- Lifts a six-rotor drone; this one turns clockwise seen from above.
- Thrust 10 N in hover near 3,850 rpm, and 27 N for seconds near 6,300 rpm, with at most 0.7 N m from the motor.
- Datum: the motor's top face, a flat 20 mm boss.
- A 3.95 mm pilot stands on the axis. Two M3 screws sit 6 mm to either side, in steel sleeves of 4.5 mm that are pressed into the propeller and take the clamp.
- The next rotors' axes are 500 mm away. A 66 mm round fairing ends 4 mm below the motor's top face.
- Rain, sun and grit.
- Hover power matters most: it sets the flight time.
- 600 a year.

Hover power falls as diameter grows, so I take 400 mm, which leaves 100 mm between neighbouring tips.

Two blades in PA6 with 30 % glass come from a two-part mould, and 600 a year repay a simple one. Moulding asks for edges that fill, so they are about 1 mm thick over most of the blade.

The blade is about 35 mm wide at half radius and narrows to 10 mm at the tip. Its slope falls from about 22° at 50 mm to 6° at the tip, because the outer part moves faster.

The hub is 22 x 20 x 4.4 mm with a 4 mm bore. Two 4.45 mm holes grip the sleeves, so the screws don't squeeze plastic that creeps.

At full thrust each blade lifts 13.5 N, taken at 70 % of the radius. At the root, 22 mm out, that gives 13.5 x 118 / 38 mm³ = about 42 MPa. The blade's own pull as it spins, about 590 N on 74 mm², adds 8 MPa. Fatigue of moist nylon there remains to be tested.

CAD program (CadQuery, mm):

```python
"""Propeller CW."""

import math
import cadquery as cq


def sin(angle):
    return math.sin(math.radians(angle))


SIDES = (1, -1)
HUB_L, HUB_W, HUB_T = 22, 20, 4.4
PROP_BORE, PROP_SCREW_X = 4, 6
LIMITER_HOLE = 4.45
BLADE = [(HUB_L / 2, HUB_W / 2, 0, -HUB_W / 2, 0, HUB_T, HUB_T, 0),
         (22, 11, 3, -10.5, -0.5, 4.2, 2.2, 0.2),
         (35, 13, 8.5, -14, -1.5, 4, 1.2, 0.8),
         (50, 14, 11, -19, -2.3, 3.8, 1, 1.1),
         (70, 15, 10.5, -22, -2.4, 3.5, 1, 1.1),
         (100, 14.5, 8, -21, -1.8, 3, 0.9, 1),
         (140, 12.5, 5, -14.5, -0.8, 2.3, 0.9, 0.7),
         (175, 10.5, 3.5, -9, 0.5, 1.7, 0.9, 0.5),
         (194, 9, 3.6, -6, 1.9, 1.3, 0.9, 0.3),
         (200, 6.5, 3.6, -3.5, 2.6, 1.1, 0.9, 0.2)]
BLADE_SECTIONS = 28


def blade_stations():
    """Stations along the blade, on curves through those of BLADE that never overshoot them; closer at root and tip."""
    radii = [row[0] for row in BLADE]
    rates = [[(v - u) / (b[0] - a[0]) for u, v in zip(a, b)] for a, b in zip(BLADE, BLADE[1:])]
    slopes = [[1] + [0] * 7, *([2 * p * q / (p + q) if p * q > 0 else 0 for p, q in zip(a, b)] for a, b in zip(rates, rates[1:])), rates[-1]]
    stations = []
    for i in range(BLADE_SECTIONS + 1):
        share = i / BLADE_SECTIONS
        radius = radii[0] + (radii[-1] - radii[0]) * (share - 0.6 * sin(360 * share) / (2 * math.pi))
        k = min(sum(r <= radius for r in radii), len(rates)) - 1
        span = radii[k + 1] - radii[k]
        t = (radius - radii[k]) / span
        stations.append([(1 + 2 * t) * (1 - t) ** 2 * a + t * (1 - t) ** 2 * span * p + t * t * (3 - 2 * t) * b + t * t * (t - 1) * span * q
                         for a, b, p, q in zip(BLADE[k], BLADE[k + 1], slopes[k], slopes[k + 1])])
    return stations


def blade_line(station, side):
    """The upper (1) or lower (-1) face of a section, from the leading to the trailing edge."""
    radius, lead_y, lead_z, trail_y, trail_z, thick, land, camber = station
    chord, fullness = (0, 0.08, 0.3, 0.55, 0.8, 1), (0, 0.55, 1, 0.82, 0.42, 0)
    points = [(radius, lead_y + (trail_y - lead_y) * s, HUB_T / 2 + lead_z + (trail_z - lead_z) * s + 4 * camber * s * (1 - s) + side * (land + (thick - land) * f) / 2)
              for s, f in zip(chord, fullness)]
    return cq.Edge.makeSpline([cq.Vector(*p) for p in points], parameters=list(chord))


def make_propeller_ccw():
    sections = []
    for station in blade_stations():
        upper, lower = blade_line(station, 1), blade_line(station, -1)
        sections.append(cq.Wire.assembleEdges([
            upper,
            cq.Edge.makeLine(upper.endPoint(), lower.endPoint()),
            lower,
            cq.Edge.makeLine(lower.startPoint(), upper.startPoint()),
        ]))
    blade = cq.Workplane(obj=cq.Solid.makeLoft(sections))
    return (
        cq.Workplane("XY")
        .box(HUB_L, HUB_W, HUB_T, centered=(True, True, False))
        .faces(">Z").workplane(origin=(0, 0, HUB_T))
        .hole(PROP_BORE)
        .faces(">Z").workplane(origin=(0, 0, HUB_T))
        .pushPoints([(i * PROP_SCREW_X, 0) for i in SIDES])
        .hole(LIMITER_HOLE)
        .union(blade)
        .union(blade.rotate((0, 0, 0), (0, 0, 1), 180))
    )


result = make_propeller_ccw().mirror("XZ")
```
